- Stands a cable-chain guide off the rear wall of a pallet truck.
- The guide is an upright sheet channel, 52 wide outside and 1,270 long. Its back must lie 35 mm from the wall.
- It is held at three heights, 560 mm apart, by one M6 screw each, which passes through guide and spacer into a thread in the wall.
- The chain is light, but its loop runs up and down the guide with every lift.
- Dry indoor air, partly chilled.
- Needed: three per truck, 450 a year.

With 450 a year and hardly any load, this needs no more than a saw and a drill. It is a block of S235 flat bar, 35 mm long between guide and wall, with one 6.6 mm hole for the M6 screw, and powder coated.

The block is 30 wide, so it stays hidden behind the 52 mm channel with 11 mm to spare on each side. It is taller, 56 mm, because the chain's loop runs along the guide: the longer foot steadies the channel at each screw. The screw clamps guide, block and wall in one stack, so the spacer needs no thread or weld of its own.

CAD program (CadQuery, mm):

```python
"""Guide spacer."""

import cadquery as cq

SPACER_W = 30
SPACER_L = 35
SPACER_H = 56
CLEARANCE = {3: 3.4, 4: 4.5, 5: 5.5, 6: 6.6, 8: 9, 10: 11, 12: 13.5, 16: 17.5}
GUIDE_SCREW_D = 6

result = (
    cq.Workplane("XY")
    .box(SPACER_W, SPACER_L, SPACER_H)
    .faces(">Y")
    .workplane(origin=(0, 0, 0))
    .hole(CLEARANCE[GUIDE_SCREW_D])
)
```
